Inside a welding robot's elbow, a 10 mm bundle of leads must be held where it passes from a cable box into the arm. The only fixing is an upright machined face with two M4 threads, level with each other and 15 mm apart. The bundle runs square to that face. Its centre passes 41 mm to one side of the nearer thread and 13 mm above the threads' line. It is held by a bought loop clip with an M5 screw 14 mm from the bundle's centre, toward the threads; the clip's seat is 7 mm below the bundle's centre. A screwdriver reaches the M4 threads, but not the clip's upright screw, once inside. The moving leads tug with perhaps 50 N. 1,000 a year, in a dry, closed box.

Since the clip's screw can't be reached in place, the clip goes onto a separate bar on the bench, and the bar is then screwed in from the open side.

A piece of 12 mm square aluminium bar, 69 mm long, does this with one saw cut at each end and three holes. Half its height puts the clip's seat 6 mm above the M4 line, just where the bundle needs it. Two 4.5 mm holes take the M4 screws, which together stop the bar from turning. A 5 mm hole, tapped through the full 12 mm, takes the clip.

Strength is no concern: 50 N on a 41 mm overhang gives 2 N m, or about 11 MPa at the nearer screw. The bar stays bare, as it sits in a dry box.

CAD program (FreeCAD, mm):

```python
"""Clip bar. Takes the wrist leads' clip on the bench; its own screws face the cable box's opening.

Drawn standing on the clip's end: Z runs along the bar, and Y is up once it is fitted.
"""

import FreeCAD as App
import Part
from FreeCAD import Vector

WRIST_BUNDLE_D = 10
LOOP_X = (155, 228)
BAR_SIDE = 12
BAR_X = (149, 218)
BAR_SCREWS_X = (196, 211)


def clip_screw(d):
    return [(d / 2 + 9, 0)]


half = BAR_SIDE / 2
bar = Part.makeBox(BAR_SIDE, BAR_SIDE, BAR_X[1] - BAR_X[0], Vector(-half, -half, 0))
holes = [Part.makeCylinder(4.5 / 2, BAR_SIDE, Vector(-half, 0, x - BAR_X[0]), Vector(1, 0, 0)) for x in BAR_SCREWS_X]
holes += [
    Part.makeCylinder(5 / 2, BAR_SIDE, Vector(0, -half, LOOP_X[0] + x - BAR_X[0]), Vector(0, 1, 0))
    for x, _ in clip_screw(WRIST_BUNDLE_D)
]

result = bar.cut(holes)
Part.show(result)
```
